An earth wire is to be held on a flat steel tab by a screw, without bending the wire into an eye. This part sits between the screw and the wire. Distances are from the screw's axis, on the tab's face.

- The tab is 11 mm wide, so its edges lie at ±5.5 mm. The wire runs along the tab.
- The screw is M4. A spring washer of 7.6 mm diameter presses on this part.
- The wire is up to 4 mm², solid (2.26 mm across) or stranded, and lies on either side of the screw.
- It must not squeeze out sideways as the screw is tightened.
- With no wire fitted, the part rests on the tab.
- The screw backs off 4.2 mm to admit a wire.
- It works in dry cabinet air and must stay a good contact.
- One per transformer, 20,000 a year.

A flat washer would push a round wire outward, so this is a saddle: a plate with two opposite sides turned down by 45°. The lips reach 0.77 mm below the plate. Between the screw's shank and a lip there is 2.3 mm at the plate and 3.1 mm at the lip's edge, so a 2.26 mm wire lies snugly.

The wire's centre is then 3.1 to 3.9 mm from the axis, almost wholly under the spring washer's 3.8 mm radius. The force goes nearly straight down and 0.8 mm DC01 is enough. A wire on one side only tips the saddle by about 10°.

The lips' lower edges stand at ±5.1 mm, still on the 11 mm tab when no wire is fitted. The plate is 9 mm long for a good length of contact, with a 4.3 mm hole for the M4 screw.

It is pierced, notched and bent in a progressive die, then copper plated to keep the contact free of rust.

The model, in build123d:

```python
"""Earth clamp."""

from math import cos, radians, sin
from build123d import *

UP = (Align.CENTER, Align.CENTER, Align.MIN)
CLAMP_L, CLAMP_T, CLAMP_R, CLAMP_KNEE, CLAMP_LIP, CLAMP_BEND, CLAMP_HOLE = 9, 0.8, 0.5, 4.5, 1.25, 45, 4.3


def bent(points, thickness, radius):
    """Section of a bent strip, from the corners of its middle line."""
    with BuildSketch() as section:
        with BuildLine():
            FilletPolyline(*points, radius=radius + thickness / 2)
        trace(line_width=thickness)
    return section.sketch


def clamp_line():
    x, z = CLAMP_KNEE + CLAMP_LIP * cos(radians(CLAMP_BEND)), CLAMP_T / 2 - CLAMP_LIP * sin(radians(CLAMP_BEND))
    return [(-x, z), (-CLAMP_KNEE, CLAMP_T / 2), (CLAMP_KNEE, CLAMP_T / 2), (x, z)]


section = bent(clamp_line(), CLAMP_T, CLAMP_R)
with BuildPart() as clamp:  # a saddle: its side lips keep a 4 mm2 wire beside the screw
    with BuildSketch(Plane.XZ):
        add(section)
    extrude(amount=CLAMP_L / 2, both=True)
    Cylinder(CLAMP_HOLE / 2, CLAMP_T, align=UP, mode=Mode.SUBTRACT)

result = clamp.part
```
